On a rover's sampling arm, a 3 mm rubber lead lies in a groove along the upper arm, and this part holds it there at two places, so that only the free loop below moves when the shoulder swings through 160°. The arm's stem is 20 mm wide and the groove 6.5 mm. Across the stem lies a seat 8.4 mm wide and 2 mm below its surface, and the groove's floor is 2.7 mm lower still. The seat has M2 threads 6.5 mm either side of the middle. The arm moves close past other pieces, so nothing may stand above its surface. The loop pulls with a few newtons at most, in dusty air. Six are needed a year.

The lead must be gripped, but not crushed. A flat bar that bridges the groove leaves 2.7 mm for a 3 mm lead. It squeezes the rubber by 0.3 mm however hard the screws are tightened, since the bar bottoms on its seat.

I laser cut the bar from 2 mm 5052-H32 sheet, so that it lies flush in the 2 mm seat, and countersink two M2 holes to sink the heads. It is 20 x 8 mm: as long as the stem is wide, and with 0.2 mm of play on each side in the seat. Corners of 1 mm radius keep it from snagging.

Outside each countersink 1.3 mm of metal is left, enough for a pull of a few newtons.

CAD program (build123d, mm):

```python
"""Lead clamp."""

from build123d import *

PITCH = {2: 0.4, 2.5: 0.45, 3: 0.5, 4: 0.7, 6: 1}
CLEARANCE = {2: 2.4, 2.5: 2.9, 3: 3.4, 4: 4.5}
SUNK_HEAD = {m: 2.24 * m for m in PITCH}
STEM_WIDTH = 20
CLAMP_WIDTH = 8
CLAMP_T = 2
CLAMP_SCREW_X = 6.5
DOWN = (Align.CENTER, Align.CENTER, Align.MAX)
BOTH = (1, -1)


def bore(d, depth):
    Cylinder(d / 2, depth, align=DOWN, mode=Mode.SUBTRACT)


def countersunk(m, depth):
    bore(CLEARANCE[m], depth)
    Cone(CLEARANCE[m] / 2, SUNK_HEAD[m] / 2, (SUNK_HEAD[m] - CLEARANCE[m]) / 2, align=DOWN, mode=Mode.SUBTRACT)


with BuildPart() as clamp:
    with BuildSketch():
        RectangleRounded(STEM_WIDTH, CLAMP_WIDTH, 1)
    extrude(amount=CLAMP_T)
    with Locations([(s * CLAMP_SCREW_X, 0, CLAMP_T) for s in BOTH]):
        countersunk(2, CLAMP_T)

result = clamp.part
```
